- Job: a fixed axle for one idler sprocket inside a conveyor trough.
- Datum: the inner face of the 3 mm steel wall, which has a 10.2 mm hole on the sprocket's axis. Nothing may stand out beyond the wall's outer face.
- The sprocket turns on a bought hardened sleeve, 12 mm bore, 16 mm outside, 22 mm long. The sleeve must stand still and be changeable from inside the trough.
- Between wall and sleeve comes a hardened thrust washer, 12 × 26 × 1 mm, which needs a flat seat 2 mm off the wall.
- The sleeve's free end is held by a 30 mm washer, 3 mm thick, with an M6 screw 12 mm long and a 1 mm lock washer.
- Load: 1200 N radially, 10.5 mm from the wall, always towards the conveyor's head; twice that if one chain takes the whole pull of a jam.
- Under coolant. 600 a year.

Nothing runs on the stub itself, so plain, weldable S355 will do. It is turned from bar in two set-ups.

A 10 mm pilot, 3 mm long, locates it in the wall and ends flush outside, where its weld is dressed flush with the wall. A collar of 26 × 2 mm backs the whole thrust washer and gives the weld a rim. The seat is 11.96 mm, so the sleeve slides on by hand. The load acts 8.5 mm from the collar: 1200 × 8.5 = 10.2 N m, or about 61 N/mm² in the solid 12 mm section. Twice the load gives 122, which S355 still carries.

The seat ends 24.5 mm from the wall, while washer and sleeve end at 25. That half millimetre makes the end screw clamp the sleeve and not the stub. The M6 thread is 13 mm deep, more than the screw's reach of 7.5. The seat is masked when the trough is painted.

The part in build123d (millimetres):

```python
"""Tail stub. Its pilot locates it in the wall, and pilot and collar are welded. Nothing runs on it: it carries a hardened sleeve that can be changed."""

from build123d import *

BASE = (Align.CENTER, Align.CENTER, Align.MIN)
HANG = (Align.CENTER, Align.CENTER, Align.MAX)
THREAD_PITCH = {4: 0.7, 5: 0.8, 6: 1, 8: 1.25, 10: 1.5, 12: 1, 16: 1.5, 35: 1.5}
LEAD_IN = 0.5
WIDTH = 230
WALL = 3
HALF = WIDTH / 2
INSIDE = HALF - WALL
STUB, STUB_COLLAR, STUB_PILOT = 12, 2, 10
SLEEVE_LENGTH = 22
THRUST_WASHER = (26, 1)
SLEEVE_X = INSIDE - STUB_COLLAR - THRUST_WASHER[1]
STUB_LENGTH = INSIDE - SLEEVE_X + SLEEVE_LENGTH - LEAD_IN  # short of the sleeve, which the end screw clamps
END_SCREW = 6
END_THREAD = 13
END_DRILL = 17
SHAFT_FIT = 0.04


def tap_drill(thread_size):
    return round(thread_size - THREAD_PITCH[thread_size], 1)


with BuildPart() as part:
    Cylinder(STUB_PILOT / 2, WALL, align=HANG)
    Cylinder(THRUST_WASHER[0] / 2, STUB_COLLAR, align=BASE)
    Cylinder((STUB - SHAFT_FIT) / 2, STUB_LENGTH, align=BASE)
    chamfer(part.edges().sort_by(Axis.Z)[-1], LEAD_IN)
    with Locations((0, 0, STUB_LENGTH)):
        CounterBoreHole(tap_drill(END_SCREW) / 2, END_SCREW / 2, END_THREAD, depth=END_DRILL)

result = part.part
```
